Design the part that holds the outer bearing of a track drive shaft on a welded carrier chassis. We need 400 a year.

Measure y forward and z up from the shaft axis.

- The bearing unit has a 108 mm square flange and four M10 bolts on an 83 mm square. It must be possible to shift it slightly to line the shaft up.
- The shaft goes in through this part and has a 36 mm collar.
- Supports: a cross member with its top at z = -32, from y = -415 to -315; a beam end at y = -185 to -177, with a ledge at z = -32 and a side face up to z = +36; a 6 mm tie against the inner face at y = -95, from z = -32 to +40.
- Load: 5.3 kN rearward, acting 18 mm outboard of the face that the bearing unit is bolted to.
- The track's inner face passes 111 mm from the axis, ahead of it and below.
- Mud and rain.

All the supports lie behind the shaft, so the plate is a long arm: a 120 mm square head round the bearing, and a tail that reaches back 407 mm onto the cross member. It is one flat piece of 8 mm S355, laser-cut and welded in place.

The lower edge is straight at z = -32, so it sits on both the cross member and the beam end's ledge. The tail tapers to 25 mm at its end, where little load is left.

The load acts 22 mm from the plate's middle and bends it sideways with 117 N m. Just ahead of the tie the plate is about 97 mm high, which gives about 113 MPa in bending and 7 MPa in direct compression. That is about a third of the yield stress.

A 48 mm hole lets the collar through with 6 mm all round. The bolt holes are 11 mm for M10, which gives the play for lining up. The head's front corners are rounded to 18 mm and stay well inside the track.

CAD program (build123d, mm):

```python
"""Bearing plate."""

from functools import cache
from build123d import *

SPROCKET_Y, SPROCKET_Z = 535, 232
TUBE_R = 6
BEAM_Y1 = 350
BEAM_Z0 = 150
CROSS_W = 100
CROSS_H = 50
CROSS_Y = 170
CROSS_Z1 = BEAM_Z0 + CROSS_H
PLATE_T = 8
PLATE_SIDE = 120
PLATE_TAIL_H = 25
PLATE_HOLE = 48
PLATE_Y0 = CROSS_Y - CROSS_W / 2 + TUBE_R + 2
UCF_BOLTS = 83


def outline(points, rounds=None):
    """A face through the points; rounds gives a radius for some of them, by their number."""
    with BuildSketch() as face:
        with BuildLine():
            Polyline(*points, close=True)
        make_face()
        for k, radius in (rounds or {}).items():
            fillet(face.vertices().sort_by_distance((*points[k], 0))[0], radius)
    return face.sketch


@cache
def make_bearing_plate():
    """Stands on the cross member and the beam end, and reaches forward to the shaft's bearing.

    Lies on its inner face here, with the shaft axis at the origin: X is forward (the brief's y) and Y is up (its z).
    """
    half, low, prop, tail = PLATE_SIDE / 2, CROSS_Z1 - SPROCKET_Z, BEAM_Y1 - SPROCKET_Y, PLATE_Y0 - SPROCKET_Y
    points = [(half, -half), (half, half), (prop, half), (tail, low + PLATE_TAIL_H), (tail, low), (-half - 40, low), (-half, -half)]
    with BuildPart() as part:
        with BuildSketch():
            add(outline(points, {0: 18, 1: 18, 2: 60, 3: 6, 5: 30, 6: 12}))
            Circle(PLATE_HOLE / 2, mode=Mode.SUBTRACT)
            with GridLocations(UCF_BOLTS, UCF_BOLTS, 2, 2):  # UCF206 bolt square; the play in these holes lets the shaft be lined up
                Circle(11 / 2, mode=Mode.SUBTRACT)
        extrude(amount=PLATE_T)
    return part.part


result = make_bearing_plate()
```
